- Holds one membrane filter holder over its valve on a vacuum manifold, and passes the filtrate down.
- From above: a No. 8 rubber stopper, 41 mm tapering to 33 mm over 25 mm, must wedge and seal in it. The holder's stem, up to 15 mm across, reaches 50 mm below the cup's rim.
- From below: the valve's male R1/4 neck, gauge length 6 mm, made up 9 mm. Its tip, the datum, has a drain funnel 10 mm wide.
- Room: rim at most 70 mm above the datum; valve body 13 mm below it. From 7 mm below the datum downward, a handle sweeps past 15 mm from the axis.
- Load: 40 N pressed down on the stopper, 10 N of funnel, 0.9 bar vacuum.
- Must drain fully; sees acidified filtrate, ethanol and 121 °C steam.
- 3,000 a year.

Every surface is round about one axis, so the cup is turned from 316 bar in two chuckings: outside and thread, then the stopper's seat.

The mouth is 38 mm, between the stopper's two ends, and tapers at the stopper's own 0.32 mm per mm. The stopper drops in 15.6 mm before it touches, and 9.4 mm stays above the rim to grip. The seat runs about 23 mm deep, which leaves room for the rubber to squeeze further in.

Below it the floor slopes to a 16 mm well, so only a thin ring round the neck's tip stays wet. The well goes 58 mm below the rim, clear of the holder's stem, and ends just above the valve neck's funnel.

Outside, the cup is 40 mm across at the top and narrows to a 22 mm stem, which saves weight and clears the handle. The stem leaves 3 mm of wall round the well and 4.4 mm round the thread. The rim is only 1 mm thick, so its edges are rounded 0.4 mm.

CAD program (OpenSCAD, mm):

```openscad
// Cup. The foot of the stem is at z = 0; the datum, the tip of the valve's neck, is at z = 9.

$fn = 96;

EDGE = 0.5;  // usual chamfer
DRILL_POINT = 118;
DRILL_SLOPE = 1 / tan(DRILL_POINT / 2);
PIPE_D = 13.157;
CUP_D = 40;
CUP_WALL_H = 25;
CUP_SHOULDER_H = 11;
CUP_H = 69;
STEM_D = 22;
MOUTH_D = 38;
STOPPER_TAPER = (41 - 33) / 25;  // on the diameter
SEAT_DEPTH = 24;
FLOOR_DEPTH = 34;
WELL_D = 16;  // takes a filter holder's stem of up to 15 and ends at the valve's neck
WELL_DEPTH = 58;
RIM_R = 0.4;
BLEND_R = 3;
SEAT_FOOT_D = MOUTH_D - STOPPER_TAPER * SEAT_DEPTH;

wall_foot = CUP_H - CUP_WALL_H;
well_foot = CUP_H - WELL_DEPTH;
well_cone = (WELL_D - PIPE_D) / 2 * DRILL_SLOPE;

// Arc of radius r that rounds corner p between its neighbours a and b
function fillet(a, p, b, r, steps = 12) =
    let (
        u = (a - p) / norm(a - p),
        v = (b - p) / norm(b - p),
        half = acos(u * v) / 2,
        centre = p + (u + v) / norm(u + v) * r / sin(half),
        from = p + u * r / tan(half) - centre,
        to = p + v * r / tan(half) - centre,
        sweep = 180 - 2 * half
    )
    [for (i = [0 : steps])
        centre + (from * sin(sweep * (1 - i / steps)) + to * sin(sweep * i / steps)) / sin(sweep)];

module section() {
    stem_foot = [STEM_D / 2, EDGE];
    stem_top = [STEM_D / 2, wall_foot - CUP_SHOULDER_H];
    shoulder = [CUP_D / 2, wall_foot];
    rim_outside = [CUP_D / 2, CUP_H];
    rim_inside = [MOUTH_D / 2, CUP_H];
    seat_foot = [SEAT_FOOT_D / 2, CUP_H - SEAT_DEPTH];
    well_top = [WELL_D / 2, CUP_H - FLOOR_DEPTH];

    polygon(concat(
        [[PIPE_D / 2 + EDGE, 0], [STEM_D / 2 - EDGE, 0], stem_foot],
        fillet(stem_foot, stem_top, shoulder, BLEND_R),
        fillet(stem_top, shoulder, rim_outside, BLEND_R),
        fillet(shoulder, rim_outside, rim_inside, RIM_R),
        fillet(rim_outside, rim_inside, seat_foot, RIM_R),
        fillet(rim_inside, seat_foot, well_top, BLEND_R),
        [well_top, [WELL_D / 2, well_foot], [PIPE_D / 2, well_foot - well_cone], [PIPE_D / 2, EDGE]]
    ));
}

rotate_extrude() section();
```
